- What the hand holds on the lever of a fry cutter, used about 100 times a day with wet, starchy fingers.
- Fits over a metal tube 22 mm across that stands 110.5 mm out of a collar 36 mm across; the tube's free end is knurled. Datum: the collar's face.
- Must cover the tube's open end and stay on without glue.
- Load: normally up to 200 N across the handle, at worst 500 N. The hand must not slide off the end.
- Soft to the palm, no sharp edges, easy to rinse.
- Kitchen detergent, salt, vinegar; food-contact grade.
- 20,000 a year.

A soft sleeve that holds by its own stretch needs no glue, so the grip is injection moulded in TPE with a 21 mm bore for the 22 mm tube. It is 114 mm long, enough for a whole hand, and its closed end is 3.5 mm thick.

The body is 28 mm across, which makes the wall 3.5 mm as well; an even wall cools evenly in the mould. A core forms the bore and draws out of the open mouth.

Wet hands need something to bite on. Eight rows of seven hexagons stand 1 mm proud, with sloping sides and gaps between them that rinse clean. They are shallow enough for soft TPE to strip from a two-part mould. A rim 30.5 mm across at each end marks the hand's place and helps to stop it sliding off.

The part in CadQuery (millimetres):

```python
"""Grip."""

import cadquery as cq

HANDLE_D = 22
GRIP_L, GRIP_D, GRIP_RING_D, GRIP_RING_L, GRIP_CAP_L, GRIP_SQUEEZE = 114, 28, 30.5, 6, 3.5, 1
HEX_R, HEX_H, HEX_ROWS, HEX_ROUND, HEX_PITCH, HEX_FIRST, HEX_TURN = 5.8, 1, 8, 7, 12.9, 12.7, 12
HANDLE_L = GRIP_L - GRIP_CAP_L
GRIP_BORE = HANDLE_D - GRIP_SQUEEZE


def outline(corners):
    """A polygon from corners (x, y, radius)."""
    points = [c[:2] for c in corners]
    shape = cq.Sketch().polygon(points + points[:1])
    for x, y, radius in corners:
        if radius:
            shape = shape.reset().vertices(cq.selectors.NearestToPointSelector((x, y, 0))).fillet(radius)
    return shape.reset()


def make_grip():
    """Along x from its mouth; it is stretched over the handle tube and its knurled end."""
    bore, r, rim = GRIP_BORE / 2, GRIP_D / 2, GRIP_RING_D / 2
    pad = (
        cq.Workplane("XY", origin=(0, 0, r - 1.5))
        .polygon(6, 2 * (HEX_R + 0.5))
        .extrude(HEX_H + 2, taper=15)
        .intersect(cq.Workplane("YZ").circle(r + HEX_H).extrude(2 * HEX_R, both=True))
    )
    profile = outline([(0, bore, 0), (HANDLE_L, bore, 0), (HANDLE_L, 0, 0), (GRIP_L, 0, 0), (GRIP_L, rim, 2),
                       (HANDLE_L, rim, 1), (HANDLE_L - 1, r, 0), (GRIP_RING_L, r, 0), (GRIP_RING_L - 1, rim, 1),
                       (0, rim, 0.5)])
    grip = cq.Workplane("XY").placeSketch(profile).revolve(360, (0, 0, 0), (1, 0, 0))
    pads = [
        pad.val().moved(cq.Location((HEX_FIRST + row * HEX_PITCH, 0, 0),
                                    (HEX_TURN - 90 + (k + row / 2) * 360 / HEX_ROUND, 0, 0)))
        for row in range(HEX_ROWS) for k in range(HEX_ROUND)
    ]
    return grip.union(cq.Workplane("XY").newObject(pads))


result = make_grip()
```
